A small pump hangs under water in a chiller's tank from two upright stainless steel tubes, 14 mm outside and 11 mm inside, which stand 38 mm to either side of its axis; this part joins them to the pump and roofs its 56 mm wide return chamber. Liquid comes down one tube, runs through a 10 mm wide channel, which this part also roofs, into that chamber and must leave upwards on the axis, past an 11.2 mm impeller hub, to a 34 mm impeller that runs just above this part, while four M3 screws clamp the 3 mm chamber walls from below, 33 mm from the axis and at 60° to the line through the tubes. They pass through this part and 10 mm long spacers into threads in a hood above the impeller. The liquid is water, or water with glycol or ethanol, at -10 to 70 °C, with 10 l/min flowing and 0.35 bar in the supply tube, and 2,000 pieces are needed a year.

Everything here lies in one plane, so a flat sheet will do, cut by laser because 2,000 a year don't pay for a die. Stainless 316 bears glycol and ethanol, and can be welded to the tubes. At 1.52 mm the sheet is about as thick as their 1.5 mm wall, so both sides of the weld melt alike.

The eye in the middle is 20 mm wide. Around the 11.2 mm hub that leaves π/4 x (20² - 11.2²) = 216 mm², against 95 mm² in a tube's bore, so the eye doesn't throttle the return.

A disc of 76 mm covers the chamber with its walls, 62 mm across, and leaves 5 mm from each screw's centre to the edge. The tubes stand on the disc's rim, so a 21 mm wide bar with round ends is added across it. It roofs the end of the channel, 16 mm wide with its walls, and keeps 3.4 mm of metal outside each 14.1 mm tube hole for the weld. The screw holes are 3.4 mm.

CAD program (OpenSCAD, mm):

```openscad
// Pump plate.

$fn = 96;

thick = 1.52;
eye_d = 20;
riser_r = 38;
riser_tube = [14, 1.5];
ear_r = 33;
ear_angles = [60, 120, 240, 300];

module outline() {
    difference() {
        union() {
            circle(ear_r + 5, $fn = 192);
            hull()
                for (x = [-riser_r, riser_r])
                    translate([x, 0]) circle(d = riser_tube[0] + 7);
        }
        circle(d = eye_d);
        for (x = [-riser_r, riser_r])
            translate([x, 0]) circle(riser_tube[0] / 2 + 0.05);
        for (angle = ear_angles)
            rotate(angle) translate([ear_r, 0]) circle(1.7);
    }
}

linear_extrude(thick) outline();
```
